A serving robot's arm is a steel tube, 20 mm in diameter with a 2.5 mm wall, whose end lies in a half-round groove of a fixed beam. Design the piece that closes the joint from behind, for 600 a year.

Measure along the tube from the robot's middle. The tube starts at 20 mm and the beam ends at 90 mm. The beam is 30 mm high, and its face stands 0.5 mm short of the tube's axis. It has M6 threads at 30, 52 and 74 mm, square to the face on the tube's centre line, and the tube has 7 mm cross holes there.

Trays held out in front twist the tube about its own axis with 28 N m. It mustn't slip, yet a fitter must be able to loosen it, turn the tube a little to level the trays, and tighten again. He works through a 168 x 104 mm opening behind.

The trays must be levelled, so friction has to hold the tube, not a pin. The cap is therefore the second half of a clamp: a 70 x 30 x 15 mm block of S235 flat bar with a milled groove, drilled and zinc-plated. It covers the whole seated length and passes the opening easily.

The groove has the tube's 10 mm radius, but its axis lies 0.5 mm outside the face. With the beam's 0.5 mm that leaves a 1 mm gap, which never closes, so all the screws' force reaches the tube. Behind the groove 5.5 mm of steel remain.

Three 6.6 mm holes match the beam's threads. At an assumed 10 N m, an M6 screw pulls about 8.3 kN, and three give 25 kN. With a friction of 0.15 on both halves, 2 x 0.15 x 25,000 x 0.010 = 75 N m hold the tube, against the 28 asked.

CAD program (OpenSCAD, mm):

```openscad
// Shoulder cap.

$fn = 96;

CLEAR_6 = 6.6;  // clearance hole
BEAM = 30;
BEAM_L = 180;
BEAM_SCREWS = [30, 52, 74];
// each cap squeezes an arm's tube into the beam's groove; the gap never closes
CAP_IN = 20;
CAP_DEEP = 15;
CAP_GAP = 1;
CORE_D = 20;
eps = 0.01;

start = CAP_IN;
end = BEAM_L / 2;
deep = CAP_DEEP;
holes = BEAM_SCREWS;
d = CLEAR_6;

difference() {
    translate([start, -BEAM / 2, -CAP_GAP / 2 - deep])
        cube([end - start, BEAM, deep]);

    translate([start - eps, 0, 0])
        rotate([0, 90, 0])
            cylinder(d = CORE_D, h = end - start + 2 * eps);

    for (x = holes)
        translate([x, 0, -CAP_GAP / 2 - deep - eps])
            cylinder(d = d, h = deep + 2 * eps);
}
```
